Three ball screws raise a load plate. At each one, a part must pass the nut's thrust to two guide rods, one on either side. That's the part to design.

From the screw's axis, with z 0 at your part's underside:
- A rubber pad, 60 x 48 mm, lies under your part, on the nut's flange. The nut's body, 36 mm across, rises through it and needs 0.8 mm of free shift all round.
- Six M4 shoulder screws come up through flange and pad, on a circle of 47: four at 45° to the line of the rods, two on that line.
- Rods: 20 mm, at 40 mm to each side, lower ends tapped M8. Rubber stop rings, 30 mm across, will be glued on top of your part round them.
- On one of the three, two inductive switches with 3 mm range, one for each end of the stroke, face the end of your part, 56.5 mm out.
- On the same one, a sheet-metal skirt hangs from the load plate along one long side of your part, 25 mm from the screw's axis. It rises and falls with your part.

Thrust per screw stays below 2.9 kN in normal use, but reaches 4.3 kN, up or down, if the drive stalls against an end stop. Quantity 600 a year.

The part is a short beam, pushed in the middle and held at both ends. Its weakest section is beside the nut's hole, so that decides the thickness.

The hole is 38 mm, which leaves the nut 1 mm all round. With a width of 48 mm, which clears the skirt by 1 mm, two legs of 5 mm remain. Half the thrust in a stall, 2,170 N, acts about 21 mm from the rod: 46 N m. At 12 mm thickness the legs bear 190 MPa, and S235 yields at 235.

S235 is also a good target for the inductive switches. The length of 110 mm backs the stop rings fully, and brings the end to 1.5 mm from the switches.

Each rod stands in a 3 mm deep seat of 20.1 mm, which locates it; an M8 screw from below pulls it down. Six M4 threads take the shoulder screws. In a downward stall each carries about 720 N.

The blank is laser-cut, then milled, counterbored and tapped in one set-up, so that hole and seats keep their spacing.

CAD program (OpenSCAD, mm):

```openscad
// Yoke. Lies on a ball nut's pad in the middle, clear of its body, and carries a rod on each side.

$fn = 96;

ROD_OFFSET = 40;
NUT_PCD = 47;
YOKE_L = 110;
YOKE_W = 48;
YOKE_T = 12;
ROD_SEAT = 3;
ROD_SEAT_D = 20.1;
YOKE_R = 14;
NUT_SEAT_D = 38;
NUT_SCREW_D = 4;
CLEAR_8 = 9;
LEAD_IN = 0.5;
eps = 0.01;

function polar(r, angle) = [r * cos(angle), r * sin(angle)];

function ring_of(pcd, count, start = 0) =
    [for (k = [0 : count - 1]) polar(pcd / 2, start + k * 360 / count)];

NUT_SCREWS = concat(ring_of(NUT_PCD, 4, 45), ring_of(NUT_PCD, 2));

module holes(points, d) {
    for (p = points)
        translate([p[0], p[1], -eps])
            cylinder(d = d, h = YOKE_T + 2 * eps);
}

module rounded_rectangle(l, w, r) {
    offset(r = r)
        square([l - 2 * r, w - 2 * r], center = true);
}

seats = [for (i = [-1, 1]) [i * ROD_OFFSET, 0]];

difference() {
    linear_extrude(YOKE_T)
        rounded_rectangle(YOKE_L, YOKE_W, YOKE_R);

    holes([[0, 0]], NUT_SEAT_D);
    translate([0, 0, YOKE_T - LEAD_IN - eps])
        cylinder(
            r1 = NUT_SEAT_D / 2 - eps,
            r2 = NUT_SEAT_D / 2 + LEAD_IN + eps,
            h = LEAD_IN + 2 * eps
        );

    holes(seats, CLEAR_8);
    for (at = seats)
        translate([at[0], at[1], YOKE_T - ROD_SEAT])
            cylinder(d = ROD_SEAT_D, h = ROD_SEAT + eps);

    holes(NUT_SCREWS, NUT_SCREW_D);
}
```
